- Ties the root of one plug-in arm into the frame of a multirotor, between two flat plates.
- 600 a year, four to an aircraft.
- Datum: centre of the lower plate's top face under the block; x points outward along the arm.
- The upper plate is 58 mm higher. Both have 4.5 mm holes at x = ±11, y = ±18; the lower also has a 5.5 mm hole at the centre.
- The arm's socket is a tube 35.96 mm in diameter. Its axis passes 34.1 mm above the datum and rises 4° outward. It has an M5 thread in its wall, straight above the centre hole.
- Worst load: 72 N of lift, 471 mm out from the block's centre, which is 34 N m.
- The socket must neither turn nor slide. Outdoor use, with constant vibration.

34 N m has to pass from a round tube into two plates, so the piece is a solid block that fills the 58 mm between them. I mill it from 6061-T6. At 600 a year a casting would still need its bore and threads machined.

The block is 34 mm long and 46 mm wide. A 36 mm bore at 4° takes the socket with 0.04 mm of play. Bearing pressure at the bore's ends is 6 x 34,000 / (36 x 34²) = 4.9 MPa, far below yield. The width leaves 5 mm of wall on each side of the bore.

Eight M4 threads, 8.5 mm deep, take the plates' screws. They stand at the corners, where the bore curves away from them.

A 5.5 mm hole runs up from the centre into the bore. An M5 bolt through it draws the socket down onto its seat, and stops it turning or sliding.

CAD program (OpenSCAD, mm):

```openscad
// Socket block.

$fn = 96;
eps = 0.01;

ROTOR_RADIUS = 600;
POD_Z = 372;
DIHEDRAL = 4;
PITCH = 0.7;  // M4
CLEAR = 5.5;  // M5
BELLY_Z = 302;
PLATE = 3;
FRAME_GAP = 58;
FLOOR_Z = BELLY_Z + PLATE;
BLOCK_RADIUS = 129;
BLOCK_LENGTH = 34;
BLOCK_WIDTH = 46;
BLOCK_CORNER = 3;
BLOCK_SCREWS = [for (x = [-11, 11], y = [-18, 18]) [x, y]];
BLOCK_THREAD = 8.5;
BLOCK_BORE_Z = POD_Z - (ROTOR_RADIUS - BLOCK_RADIUS) * tan(DIHEDRAL) - FLOOR_Z;
SOCKET_D = 36;

// Holes go down from z = 0.
module plain_hole(d, depth) {
    translate([0, 0, -depth])
        cylinder(d = d, h = depth + eps);
}

// Blind thread; the core hole goes 1.5 pitches deeper.
module tapped_hole(d, depth) {
    plain_hole(d, depth);
    plain_hole(d - PITCH, depth + 1.5 * PITCH);
}

difference() {
    linear_extrude(FRAME_GAP)
        offset(r = BLOCK_CORNER)
            square([BLOCK_LENGTH - 2 * BLOCK_CORNER, BLOCK_WIDTH - 2 * BLOCK_CORNER], center = true);

    translate([0, 0, BLOCK_BORE_Z])
        rotate([0, 90 - DIHEDRAL, 0])
            cylinder(d = SOCKET_D, h = 2 * BLOCK_LENGTH, center = true);

    for (p = BLOCK_SCREWS)
        translate(p) {
            mirror([0, 0, 1])
                tapped_hole(4, BLOCK_THREAD);
            translate([0, 0, FRAME_GAP])
                tapped_hole(4, BLOCK_THREAD);
        }

    // the bolt draws the socket down into its seat
    mirror([0, 0, 1])
        plain_hole(CLEAR, BLOCK_BORE_Z);
}
```
